At the end of each arm of a spraying drone, one housing has to hold the motor above the tube and its speed controller in between. From the point where the rotor's axis crosses the tube's, x outward and z up, the 40 mm carbon tube ends at x = 29 and has a level 4.1 mm cross hole at x = -16 that sets the rotor upright. The motor stands on a 120 x 66 mm plate at z = 42, with M4 screws at (±55.5, ±27). The controller measures 68 x 56 x 14 mm, and its leads arrive inside the tube. A 46 mm lamp closes the outer end, with two M3 screws at y = ±3.75, z = -32. On some arms a spray post's fork, 13.5 mm wide inside, comes up from z = -40 with M4 screws at x = 8 and 36, z = -32. The rotor gives 206 N and 8.8 N m; water must drain out. The yearly need is 3,600.

Nearly everything here has one cross-section along the tube: a box above, a barrel round the tube and a keel below. So I extrude that section in 6061, cut it to 120 mm and mill the rest.

The barrel is 46 mm outside and bored to 40.1. A 1.5 mm slit splits the keel into two 6 mm lugs, which four M4 screws draw together; it grips 89 mm of tube and also lets water out. The lugs are 13.5 mm across and end at z = -40, where the fork straddles them. An M4 screw from each side at x = -16 enters the tube's cross hole.

The controller's pocket is 102 x 61 mm, with 2.5 mm side walls and 9 mm ends that hold the plate's M4 threads. Its floor is about 3 mm thick over the bore. A 20 x 22 mm slot at x = 40, beyond the tube's end, brings the leads up. The barrel has two 22 x 10 mm windows on each side.

CAD program (build123d, mm):

```python
"""Pod housing. Clamps on the arm tube and holds the potted motor controller; water drains through the slit."""

from build123d import *

SEAT_D = 40.1
CLEAR = {3: 3.4, 4: 4.5, 5: 5.5, 6: 6.6}       # clearance holes
POD_L, POD_W, POD_FLOOR, POD_TOP, BARREL_D = 120, 66, 20, 42, 46
SLIT, LUG_T, LUG_Z, LUG_SCREW_Z = 1.5, 6, -40, -32
INDEX_X = -16
POD_SCREWS = (-46, -18, 8, 36)
POCKET_L, POCKET_W, POCKET_Z, POCKET_R = 102, 61, 23, 6.5
LID_HOLES = [(x, y) for x in (-55.5, 55.5) for y in (-27, 27)]
LOOM_SLOT = (40, 0, 20, 22)                    # x, y, length, width: from the bore up to the controller
POD_WINDOWS, WINDOW_L, WINDOW_H = (-36, 4), 22, 10
LID_TAP = 12
LENS_TAP = 9
LENS_SCREWS = [(y, LUG_SCREW_Z) for y in (-(SLIT + LUG_T) / 2, (SLIT + LUG_T) / 2)]
UP, DOWN = (Align.CENTER, Align.CENTER, Align.MIN), (Align.CENTER, Align.CENTER, Align.MAX)
ALONG_X = Rot(0, 90, 0)


def pod_section():
    """The extruded section, in Y and Z: controller box, barrel, and a keel that is slit into two clamp lugs."""
    with BuildSketch() as section:
        Circle(BARREL_D / 2)
        with Locations((0, POD_FLOOR)):
            RectangleRounded(POD_W, POD_TOP - POD_FLOOR, 1.5, align=(Align.CENTER, Align.MIN))
        Polygon((-20, 11), (20, 11), (23, POD_FLOOR + 0.5), (-23, POD_FLOOR + 0.5), align=None)
        with Locations((0, LUG_Z)):
            RectangleRounded(SLIT + 2 * LUG_T, 25, 1, align=(Align.CENTER, Align.MIN))
        Circle(SEAT_D / 2, mode=Mode.SUBTRACT)
    return section.face()


with BuildPart() as housing:
    extrude(Plane.YZ * pod_section(), POD_L / 2, both=True)
    Box(POD_L, SLIT, -LUG_Z, align=DOWN, mode=Mode.SUBTRACT)
    with BuildSketch(Plane.XY.offset(POCKET_Z)):
        RectangleRounded(POCKET_L, POCKET_W, POCKET_R)
    extrude(amount=POD_TOP, mode=Mode.SUBTRACT)
    with BuildSketch(Plane.XY.offset(POCKET_Z)):
        with Locations(LOOM_SLOT[:2]):
            RectangleRounded(*LOOM_SLOT[2:], POCKET_R)
    extrude(amount=-POCKET_Z, mode=Mode.SUBTRACT)
    with BuildSketch(Plane.XZ):
        with Locations(*[(x, 0) for x in POD_WINDOWS]):
            RectangleRounded(WINDOW_L, WINDOW_H, 3.5)
    extrude(amount=BARREL_D, both=True, mode=Mode.SUBTRACT)
    with Locations(*[(x, y, POD_TOP) for x, y in LID_HOLES]):
        Cylinder(2, LID_TAP, align=DOWN, mode=Mode.SUBTRACT)
    with Locations(*[Pos(x, 0, LUG_SCREW_Z) * Rot(90, 0, 0) for x in POD_SCREWS]):
        Cylinder(CLEAR[4] / 2, 10, align=UP, mode=Mode.SUBTRACT)
        Cylinder(2, 10, align=DOWN, mode=Mode.SUBTRACT)
    with Locations((INDEX_X, 0)):
        Cylinder(2, 2 * BARREL_D, rotation=(90, 0, 0), mode=Mode.SUBTRACT)
    with Locations(*[Pos(POD_L / 2, y, z) * ALONG_X for y, z in LENS_SCREWS]):
        Cylinder(1.5, LENS_TAP, align=DOWN, mode=Mode.SUBTRACT)

result = housing.part
```
